Design the magnet body of a spring-applied motor brake. A 24 V, 0.79 A coil of 654 turns of 0.355 mm wire must pull a steel armature, 112 mm outside and 57 mm bore, across 0.15 mm against six springs. Each spring is 6.5 mm in diameter and gives 98 N at 13.15 mm length with the brake applied. Heights run back from the face that meets the armature. The motor housing's seat lies 16.5 mm behind it, and a 55.9 mm boss on that housing centres the body and reaches to 4 mm from the face. Three M4 screws come from behind on a 65 mm circle, at 60°, 180° and 300°. Four M4 screws from the front, on a 104 mm circle at 45° and every quarter turn, hold the brake's pillars. The coil's leads leave forward at 180°. The room is 115 mm across, dry and warm. The yearly need is 10,000.

The body is the magnetic path, so it is steel. As a plain ring, 56 to 112 mm and 16.5 mm long, it is turned from tube of free-cutting 11SMnPb30, then milled and zinc plated.

The coil's groove runs from 74 to 96 mm and is 12 mm deep. Its 132 mm² takes 65 mm² of copper. The remaining pole rings are about 1,600 and 2,470 mm². For 590 N they need 0.75 and 0.49 T, or about 150 ampere-turns across the two gaps; the cold coil gives 517. The 4.5 mm floor under the groove carries about 1.15 T.

Spring pockets are 7 mm wide and 13 mm deep, which gives 13.15 mm with the gap open. They share the 65 mm circle with the rear screws, whose blind threads lie between them. A notch 12 mm wide and 7.5 mm deep lets the leads out through the outer pole.

The model, in build123d:

```python
"""Brake body."""

from functools import cache
from math import cos, radians, sin, tan
from build123d import *

LEAD = 0.5  # lead-in chamfers
PITCH = {2.5: 0.45, 3: 0.5, 4: 0.7, 5: 0.8, 8: 1.25}
BRAKE_D = 112
BRAKE_BORE = 56
BRAKE_L = 16.5
POCKET_BORE, POCKET_D, POCKET_DEPTH = 74, 96, 12  # the coil's groove
SPACER_COUNT = 4
SPACER_PCD = 104
SPACER_THREAD = 8.5
SPRINGS = 6
SPRING_PCD = 65
SPRING_HOLE, SPRING_DEPTH = 7, 13
BRAKE_SCREW_ANGLE, BRAKE_THREAD = 60, 10.5
NOTCH_W = 12
NOTCH_DEPTH = 7.5


def polar(diameter, count, start=0.0):
    """Points on a bolt circle."""
    return [(diameter / 2 * cos(radians(start + 360 * k / count)), diameter / 2 * sin(radians(start + 360 * k / count))) for k in range(count)]


def outline(points, plane=Plane.XY):
    """A polygon; a third figure rounds that corner."""
    with BuildSketch(plane) as sketch:
        Polygon(*[p[:2] for p in points], align=None)
        for p in points:
            if len(p) > 2:
                fillet(sketch.vertices().sort_by_distance((p[0], p[1], 0))[0], p[2])
    return sketch.sketch


def section(points):
    """A half section of (radius, height), to be revolved."""
    return outline(points, Plane.XZ)


def ring(bore, outside, z0, z1, edge=0.0):
    """The half section of a ring, with chamfers if an edge is given."""
    a, b = bore / 2, outside / 2
    if not edge:
        return section([(a, z0), (b, z0), (b, z1), (a, z1)])
    return section([(a, z0 + edge), (a + edge, z0), (b - edge, z0), (b, z0 + edge), (b, z1 - edge), (b - edge, z1), (a + edge, z1), (a, z1 - edge)])


def pad(width, height, z, at=(0, 0), angle=0.0, corner=0.0):
    """A rectangle at height z, moved and then turned about the axis."""
    with BuildSketch(Plane.XY.offset(z).rotated((0, 0, angle))) as sketch:
        with Locations(at):
            RectangleRounded(width, height, corner) if corner else Rectangle(width, height)
    return sketch.sketch


def drill_depth(size, thread):
    """Full-diameter depth of the tap drill under a blind thread."""
    return thread + 2 * PITCH[size]


@cache
def tapped_hole(size, thread):
    """A blind thread with its tap drill, down from z = 0."""
    core, deep = (size - PITCH[size]) / 2, drill_depth(size, thread)
    with BuildPart() as hole:
        revolve(section([(0, 0), (size / 2, 0), (size / 2, -thread), (core, -thread), (core, -deep), (0, -deep - core / tan(radians(59)))]))
    return hole.part


def place(points, z, flip=False):
    return [Location((x, y, z), (180 * flip, 0, 0)) for x, y in points]


SPACERS = polar(SPACER_PCD, SPACER_COUNT, 180 / SPACER_COUNT)
SPRING_SEATS = polar(SPRING_PCD, SPRINGS, 30)
BRAKE_SCREWS = polar(SPRING_PCD, 3, BRAKE_SCREW_ANGLE)

with BuildPart() as body:
    revolve(ring(BRAKE_BORE, BRAKE_D, 0, BRAKE_L, LEAD))
    revolve(ring(POCKET_BORE, POCKET_D, 0, POCKET_DEPTH), mode=Mode.SUBTRACT)
    extrude(pad(16, NOTCH_W, 0, (-(POCKET_D + BRAKE_D) / 4 - 2, 0)), NOTCH_DEPTH, mode=Mode.SUBTRACT)
    with BuildSketch():
        with Locations(SPRING_SEATS):
            Circle(SPRING_HOLE / 2)
    extrude(amount=SPRING_DEPTH, mode=Mode.SUBTRACT)
    with Locations(place(SPACERS, 0, flip=True)):
        add(tapped_hole(4, SPACER_THREAD), mode=Mode.SUBTRACT)
    with Locations(place(BRAKE_SCREWS, BRAKE_L)):
        add(tapped_hole(4, BRAKE_THREAD), mode=Mode.SUBTRACT)

result = body.part
```
